- Carries one wrist drive along a robot's forearm, between an outer tube and an inner shaft.
- Datum: its rear end, at the back of a drive gear's Ø30 bore. That bore is 26 mm long and keyed.
- Front: a mitre gear with a keyed Ø30 bore from 970 to 1,029 mm. It must slide on at assembly.
- Outside: the outer tube's bore is Ø34. Two Ø30 lip seals run on this shaft at 757 to 764 mm and 851 to 858 mm.
- Inside: a Ø16 shaft, steadied by a bearing of 21 mm outside diameter at 496 mm, which must float lengthwise. A seal, also Ø21 outside, closes the front end.
- Torque: 40 N m peak, reversing, at up to 2,100 rpm.
- 300 a year.

The inner bearing needs a smooth Ø21 bore deep inside, which is slow to machine over a metre. Tube honed to order already has it, at 21.02 mm. The shaft is therefore sawn from 42CrMo4 tube, Ø31 outside, to 1,028 mm. Only the keyways and the ground ends are added.

The middle stays at Ø31, 1.5 mm clear of the outer tube. The rear end is ground to 30.01 for a light press in its gear. From 751 mm forward it is 29.96, which gives both seals a ground track and lets the mitre gear slide on.

Torsion in the plain tube is only 10 MPa. The keyways are the tight spot: even low-form keys, sunk 3.1 mm, leave 1.4 mm of wall. The rear key is 22 mm long and the front one 36.

Over about 0.97 m between its gears' bearings the bare tube whirls near 4,800 rpm, well above its running speed.

The part in OpenSCAD (millimetres):

```openscad
// Middle shaft. z runs forward along it. Its rear end, the datum, is at z = 204, so take 204 off each z to get the distance from there.

$fn = 96;

SLIP = 0.04;
HUB_PRESS = 0.01;
SHAFT_EDGE = 0.3;

// Keys: width, height, length, sunk in the shaft
BEND_KEY = [8, 5, 22, 3.1];
NECK_KEY = [8, 5, 36, 3.1];

// Turned steps: diameter, end
start = 204;
hub = [30 + HUB_PRESS, 230];
body = [31, 955];
neck = [30 - SLIP, 1232];
bore = 21.02;

// The half section of the shaft, anticlockwise, with its outer corners broken.
module section(edge) {
    end = neck[1];
    polygon([
        [hub[0] / 2 - edge, start],
        [hub[0] / 2, start + edge],
        [hub[0] / 2, hub[1]],
        [body[0] / 2, hub[1]],
        [body[0] / 2, body[1]],
        [neck[0] / 2, body[1]],
        [neck[0] / 2, end - edge],
        [neck[0] / 2 - edge, end],
        [bore / 2 + edge, end],
        [bore / 2, end - edge],
        [bore / 2, start + edge],
        [bore / 2 + edge, start]
    ]);
}

module slot(length, width) {
    hull()
        for (side = [-1, 1])
            translate([side * (length - width) / 2, 0])
                circle(d = width);
}

// A keyway with its middle at z. Its floor faces +x.
module key_seat(key, d, z) {
    translate([round(d) / 2 - key[3], 0, z])
        rotate([0, 90, 0])
            linear_extrude(height = key[1])
                slot(key[2], key[0]);
}

difference() {
    rotate_extrude()
        section(SHAFT_EDGE);
    key_seat(BEND_KEY, hub[0], 217);
    key_seat(NECK_KEY, neck[0], 1200);
}
```
